Eight of these per feeder, 480 a year, hold the ends of leaf-spring packs between a bowl's drive plate and its base.

Take as datum the line where the pack's inner face, extended, meets the flat mounting face. From there the pack leans 30° from upright, over the block. It is 36 mm wide. Its free length begins 33.9 mm above the mounting face, measured square to it. The 22 mm below that, along the slope, is clamped by two M8 bolts, 18 mm apart and in the middle of the clamped length.

The block is held to the mounting face by two M8 screws, also 18 mm apart, driven from the block's side. They must be reachable with the pack in place.

Each pack passes about 210 N sideways, reversing 51 times a second, with its point of no bending 70.5 mm from the mounting face. The block may be up to 52 mm wide. Nothing may work loose or wear at the clamp edge.

The clamp edge sets the spring's free length, so the seat must be stiff and keep its edge under reversing load. I mill the block from C45 steel. The 30° seat and its two threads are cut in one setting on an angle plate, which keeps them square to each other.

The block is 36 mm wide, like the leaves, and 33.9 mm high, so its top edge is where bending starts. The M8 threads are 19 mm deep, over two diameters.

Behind the body, a foot 14 mm thick and 20 mm long takes the mounting screws 48 mm from the datum line, clear of the pack. The tipping moment is 210 N × 70.5 mm = 14.8 N m. In the worse direction the block tips about its heel, 10 mm from the screws, which adds about 740 N to each. A tightened M8 holds far more.

CAD program (CadQuery, mm):

```python
"""Spring block."""

from math import cos, radians, sin, tan
import cadquery as cq

PITCH = {3: 0.5, 4: 0.7, 5: 0.8, 6: 1, 8: 1.25, 10: 1.5, 12: 1.75}  # ISO 261, coarse
CLEAR = {3: 3.4, 4: 4.5, 5: 5.5, 6: 6.6, 8: 9, 10: 11, 12: 13.5}  # ISO 273, medium
PACK_LEAN = 30
PACK_RISE = 141
LEAVES = 3
LEAF_W = 36
LEAF_T = 2
LEAF_FREE = 80
LEAF_GRIP = 22
SPACER_T = 1
PACK_T = LEAVES * LEAF_T + (LEAVES - 1) * SPACER_T
BOLT_XS = (-9, 9)
BLOCK_L, BLOCK_STEP, BLOCK_FOOT, BLOCK_SCREW_Y = 58, 38, 14, 48
BLOCK_H = PACK_RISE / 2 - LEAF_FREE / 2 * cos(radians(PACK_LEAN)) - PACK_T / 2 * sin(radians(PACK_LEAN))


def tapped(body, size, depth, points):
    """A blind thread; its core hole runs three pitches deeper."""
    pitch = PITCH[size]
    core = round(size - pitch + 0.001, 1)
    return (
        body.pushPoints(points).circle(core / 2).cutBlind(depth + 3 * pitch)
        .pushPoints(points).circle(size / 2).cutBlind(depth)
    )


lean = radians(PACK_LEAN)
seat = (
    cq.Workplane("YZ")
    .polyline([
        (0, 0),
        (BLOCK_L, 0),
        (BLOCK_L, BLOCK_FOOT),
        (BLOCK_STEP, BLOCK_FOOT),
        (BLOCK_STEP, BLOCK_H),
        (BLOCK_H * tan(lean), BLOCK_H),
    ])
    .close()
    .extrude(LEAF_W / 2, both=True)
    .copyWorkplane(cq.Workplane("XY"))
    .pushPoints([(x, BLOCK_SCREW_Y) for x in BOLT_XS])
    .circle(CLEAR[8] / 2)
    .cutBlind(BLOCK_FOOT)
)

bolt_z = BLOCK_H - LEAF_GRIP / 2 * cos(lean)
lean_face = cq.Plane(origin=(0, bolt_z * tan(lean), bolt_z), xDir=(1, 0, 0), normal=(0, cos(lean), -sin(lean)))
seat = tapped(seat.copyWorkplane(cq.Workplane(lean_face)), 8, 19, [(x, 0) for x in BOLT_XS])

result = seat
```
